Each end of a treadmill's console frame is bolted to a handrail. Design the piece on the console's side of that joint.

Take the centre of the frame arm's cut end as datum. The arm is steel tube; its end is a rectangle 25.4 mm up the console by 29 mm toward the runner, and is welded to your piece. A handrail tab 3.4 mm thick lies flat against the outer face. It is 82 mm wide, from 30 mm below the datum to 52 mm above, and its rear edge is 18 mm behind the datum, away from the runner. Its two 9 mm holes for M8 bolts are 42 mm toward the runner, one 10 mm below the datum and one 32 mm above. The bolts go in from outside, and the console's shell bars any access behind.

A user may push the handrail sideways with 300 N, 150 mm toward the runner from the datum. Both sides need one, so 4,000 a year.

No spanner reaches the back, so the plate itself must hold the threads. That calls for thickness: 7.94 mm mild steel gives an M8 thread about six turns, where 4.76 mm would give fewer than four.

Strength then follows. At the bolt row the sideways push bends the plate with 300 x 108 = 32 N·m. Less the two holes, 66 mm of its 82 mm width remains, and the stress is about 47 MPa. The plate bends most at the front edge of the arm's end, 135 mm from the push: 300 x 135 = 41 N·m. Even if only the arm's 25.4 mm of width carried this, the stress would be about 152 MPa, below mild steel's yield of 235 MPa.

The plate is 82 x 76 mm with 5 mm corners, enough to surround the arm's end with weld and to back the tab. The two tapped holes lie evenly about the plate's middle, 42 mm apart, so the same piece fits left and right. It is laser-cut; the holes are drilled and tapped afterwards, then it is welded on.

The model, in FreeCAD:

```python
"""End plate. x runs up the console, y toward the runner. The centre of the arm's cut end is at x = 38, y = 36.4."""

import FreeCAD as App
import Part
from FreeCAD import Vector

THICK = 7.94
TAB_Y = (8, 90)
TAB_BACK = 18
TAB_BOLT_Y = (28, 70)
TAB_BOLT_Z = 78

plate = Part.makeBox(
    TAB_Y[1] - TAB_Y[0], 94 - TAB_BACK, THICK, Vector(TAB_Y[0], TAB_BACK, 0)
)
upright = [e for e in plate.Edges if abs(e.tangentAt(e.FirstParameter).z) > 0.99]
plate = plate.makeFillet(5, upright)

holes = [Part.makeCylinder(8 / 2, THICK, Vector(y, TAB_BOLT_Z, 0)) for y in TAB_BOLT_Y]
result = plate.cut(holes)
Part.show(result)
```
